Background: in a miniature servo, compound gears stack alternately on two pins. This is the wheel of the third one, fixed to its pinion.
- Driven by a pinion of 9 teeth, module 0.3, 25°, profile shift 0.65, at 5.4 mm centres; reduction 3:1.
- Seat: nine teeth of the same form on the carrying pinion, ground to 3.1 mm over the tips and 0.7 mm long.
- Wheels on the other pin pass above and below, with 1.0 mm between their faces.
- The gear room is 8.8 mm wide.
- 0.14 N m at an occasional stall; about 900 rpm.
- It must never bind. A further 7:1 lies between it and the output, where play counts.

The 3:1 reduction gives 27 teeth. With 36 teeth in the pair, 5.4 mm is the standard centre distance, so the pinion's shift of 0.65 is balanced by -0.65 here. The tips at 8.3 mm leave 0.25 mm to each wall.

The tooth force is 0.14 N m / 4.05 mm = 35 N. Over a width of 0.7 mm, with a form factor of three, the root sees about 500 MPa, too much for brass. I use 16MnCr5, hobbed and case-hardened, with both faces ground.

The wheel is as wide as its seat, 0.7 mm, and so keeps 0.15 mm from the wheel on either side. A bore broached to the nine seat teeth carries the torque on their flanks and sits 0.02 mm tight on their tips.

The teeth are thinned by 0.026 mm against binding. The output sees a seventh of that angle.

The model, in build123d:

```python
"""Third wheel."""

import math
from build123d import *

FINE = 0.3
PINION, WHEEL = (FINE, 9, 0.65, 25), (FINE, 27, -0.65, 25)  # third and fourth meshes
WHEEL_D = 8.3
BACKLASH = 0.006  # off each tooth; with the play of bores and bush the output has about 0.8 degrees
FAST_BACKLASH = 0.026  # off the teeth of the first three wheels: a tight spot there would hold the motor, and the output hardly feels their play
STUB = (3.1, 2.6)
PRESS = 0.02
THIRD_WHEEL_W = 0.7


def polar(r, angle):
    return r * math.cos(angle), r * math.sin(angle)


def half_tooth(gear, r, thin=BACKLASH):
    """Half the angle that an involute tooth spans at radius r."""
    module, teeth, shift, angle = gear
    alpha = math.radians(angle)
    roll = math.acos(min(module * teeth / 2 * math.cos(alpha) / r, 1))
    return (math.pi / 2 + 2 * shift * math.tan(alpha) - thin / module) / teeth + math.tan(alpha) - alpha - math.tan(roll) + roll


def toothed(gear, outside, thin=BACKLASH, relief=0):
    """A spur gear's outline with round roots and a tooth on +x."""
    module, teeth, shift, angle = gear
    tip, root = outside / 2 + relief, module * (teeth / 2 - 1.25 + shift) + relief
    start = max(module * teeth / 2 * math.cos(math.radians(angle)), root + 0.25 * module)
    radii, pitch = [start + (tip - start) * f for f in (0, 0.2, 0.55, 1)], math.tau / teeth
    with BuildSketch(mode=Mode.PRIVATE) as outline:
        with BuildLine():
            for k in range(teeth):
                rising = [polar(r, k * pitch - half_tooth(gear, r, thin)) for r in radii]
                falling = [polar(r, k * pitch + half_tooth(gear, r, thin)) for r in reversed(radii)]
                Spline(*rising)
                ThreePointArc(rising[-1], polar(tip, k * pitch), falling[0])
                Spline(*falling)
                ThreePointArc(falling[-1], polar(root, (k + 0.5) * pitch), polar(start, (k + 1) * pitch - half_tooth(gear, start, thin)))
        make_face()
    return outline.sketch


def broached(gear, stub):
    """A wheel's bore: its pinion's stub teeth, to size on their flanks and tight on their round tips."""
    stub_d, pilot = stub
    root, tip, pitch = pilot / 2, (stub_d - PRESS) / 2, math.tau / gear[1]
    radii = (root, (root + tip) / 2, tip)
    with BuildSketch(mode=Mode.PRIVATE) as bore:
        with BuildLine():
            for k in range(gear[1]):
                rising = [polar(r, k * pitch - half_tooth(gear, r)) for r in radii]
                falling = [polar(r, k * pitch + half_tooth(gear, r)) for r in reversed(radii)]
                ThreePointArc(*rising)
                ThreePointArc(rising[-1], polar(tip, k * pitch), falling[0])
                ThreePointArc(*falling)
                ThreePointArc(falling[-1], polar(root, (k + 0.5) * pitch), polar(root, (k + 1) * pitch - half_tooth(gear, root)))
        make_face()
    return bore.sketch


gear = WHEEL
outside = WHEEL_D
width = THIRD_WHEEL_W
bore = broached(PINION, STUB)
thin = FAST_BACKLASH

with BuildPart() as part:
    extrude(toothed(gear, outside, thin), amount=width)
    extrude(bore, amount=width, mode=Mode.SUBTRACT)

result = part.part
```
